An airspeed tube sticks out of a drone's nose, where people catch it with sleeves and cases. This part holds the tube in the nose and takes the knocks.

Positions run forward from the step in the nose block's bore:

- Nose block: 8.2 mm bore for 10 mm behind the step, 9.2 mm bore ahead of it.
- The outer skin's tip is 8 mm ahead; its hole is 9.3 mm.
- Tube: 5 mm diameter, running from 20 mm behind the step to its tip 100 mm ahead.
- Pressure holes in the tube's side at 70 mm; leave at least 30 mm of bare tube behind them.
- Load: 20 N sideways at the tip.
- Rain and sun, −10 to 45 °C.
- Annual need: 150.

A 20 N knock at the tip gives 2 N·m at the step, in a ring only 8 mm across with a 5.1 mm bore. Its modulus is 42 mm³, so the stress is 48 MPa. The thin front end, if it took all the bending there, would see 68 MPa. Aluminium 6061-T6 takes that easily, and the round shape is one turning job from bar.

The 8 mm spigot is 10 mm long and fills the block's rear bore. The 9 mm body stops on the step, which sets the depth while the glue cures. Ahead of the skin the body stays 9 mm for 4 mm, then tapers to 6.8 mm over the next 16. This supports the tube further out and leaves only a square step, 0.9 mm high, round the tube in the airflow.

It ends 28 mm ahead of the step, leaving 42 mm of bare tube behind the pressure holes. A 0.4 mm chamfer leads the spigot in. Black anodising protects it from weather.

The model, in CadQuery:

```python
"""Pitot bush."""

import cadquery as cq

NOSE = 672
PITOT_D = 5
NOSE_BLOCK_X, PITOT_SEAT_X, PITOT_BUSH_D, PITOT_SPIGOT_D = 654, 664, 9, 8


def turned(*profile):
    """A round piece from the corners of its half section, as (radius, z)."""
    return cq.Workplane("XZ").polyline(profile).close().revolve(360, (0, 0), (0, 1))


def pitot_bush_profile():
    spigot, seat = PITOT_SEAT_X - NOSE_BLOCK_X, NOSE - PITOT_SEAT_X
    return [
        (PITOT_SPIGOT_D / 2 - 0.4, -spigot),
        (PITOT_SPIGOT_D / 2, 0.4 - spigot),
        (PITOT_SPIGOT_D / 2, 0),
        (PITOT_BUSH_D / 2, 0),
        (PITOT_BUSH_D / 2, seat + 4),
        (PITOT_D / 2 + 0.9, seat + 20),
    ]


outside = pitot_bush_profile()

result = turned(*outside, *((PITOT_D / 2 + 0.05, z) for _, z in (outside[-1], outside[0])))
```
